Users open and close this stopper by hand each time they fill a robot mop's water tank. It shuts a round 16 mm hole in a tank wall 2 mm thick. When the tank is in the robot, only 2.5 mm remain between that wall and the next. The full tank's water stands 13 mm above the hole's centre. A pump draws the water out, so air must get in at the stopper while no water gets out. Production is 500,000 a year.

A soft part can seal the hole by its own squeeze, so the plug is pressed in silicone, which stays supple in water. Its hollow spigot is 16.4 mm across, 0.4 mm over the hole, and tapers at the end to find its way in. The wall of the spigot is 1.8 mm, thin enough to give under a thumb.

A 21 mm flange stops it at the wall. At 1.4 mm thick it fits the 2.5 mm gap. A tab reaches 18 mm from the centre, for a fingernail.

The air valve is part of the same piece. A hollow cone points into the tank and narrows to a closed tip, which is slit after moulding. Suction in the tank opens the slit. Water pressure, at most about 0.2 kPa at the plug's lower edge, presses it shut.

CAD program (build123d, mm):

```python
"""Fill plug. z = 0 is the tank wall's outer face; z runs out of the tank along the hole's axis, and y is up."""

from math import acos, atan2, cos, degrees, hypot, radians, sin
from build123d import *

DRAFT = 1
FILL_D = 16
ADD = Mode.ADD
CUT = Mode.SUBTRACT
SIDE = Plane.XZ                                 # profiles in x and z, to be revolved


def polar(r, angle, about=(0, 0)):
    return about[0] + r * cos(radians(angle)), about[1] + r * sin(radians(angle))


def poly(points, r=0):
    """A polygon; a third number rounds that corner, r all the others."""
    face = Face(Wire.make_polygon([p[:2] for p in points]))
    for p in points:
        if radius := p[2] if len(p) > 2 else r:
            face = face.fillet_2d(radius, [face.vertices().sort_by_distance((*p[:2], 0))[0]])
    return face


def disc(at, d):
    return Face(Wire.make_circle(d / 2, Plane((*at, 0))))


def hull(a, ra, b, rb):
    """Two circles and the tangents between them."""
    way, lean = degrees(atan2(b[1] - a[1], b[0] - a[0])), degrees(acos((ra - rb) / hypot(b[0] - a[0], b[1] - a[1])))
    a0, a1, b0, b1 = polar(ra, way + lean, a), polar(ra, way - lean, a), polar(rb, way - lean, b), polar(rb, way + lean, b)
    return Face(Wire([Edge.make_three_point_arc(a0, polar(-ra, way, a), a1), Edge.make_line(a1, b0), Edge.make_three_point_arc(b0, polar(rb, way, b), b1), Edge.make_line(b1, a0)]))


def prisms(sketches, z0, z1, draft=DRAFT, on=Plane.XY):
    """Each sketch extruded from z0 to z1, narrowing by the draft (widening, if that is negative)."""
    way, out = (0, 0, 1 if z1 > z0 else -1), []
    for sketch in sketches if isinstance(sketches, list) else [sketches]:
        solid = extrude(sketch.moved(Pos(0, 0, z0)), abs(z1 - z0), way, mode=Mode.PRIVATE).solid()
        if draft:
            solid = solid.draft([f for f in solid.faces() if abs(f.normal_at().Z) < 0.5], Plane((0, 0, z0), z_dir=way), draft)
        out.append(solid.moved(on.location))
    return out


def pull(sketches, z0, z1, draft=DRAFT, mode=ADD, on=Plane.XY):
    add(prisms(sketches, z0, z1, draft, on), mode=mode)


def ring(profile, at=(0, 0)):
    """A profile in r and z, revolved about the line along z through `at`."""
    return revolve(poly(profile).moved(SIDE.location), Axis.Z, mode=Mode.PRIVATE).solid().moved(Pos(*at))


def spin(profile, at=(0, 0), mode=ADD):
    add(ring(profile, at), mode=mode)


r = FILL_D / 2
with BuildPart() as part:
    pull([disc((0, 0), FILL_D + 5), hull((0, 0), 6, (-15, 0), 3)], 0, 1.4, 0)
    spin([(r - 1.6, 0), (r + 0.2, 0), (r + 0.2, -3), (r - 0.6, -4.5), (r - 1.6, -4.5)])
    # A duckbill lets air in as the water goes, and no water out; the slit in its tip is left out
    spin([(0, 0), (2.4, 0), (1.2, -4.5), (0, -4.5)])
    spin([(0, 1.4), (1.9, 1.4), (0.55, -3.8), (0, -3.8)], mode=CUT)

result = part.part
```
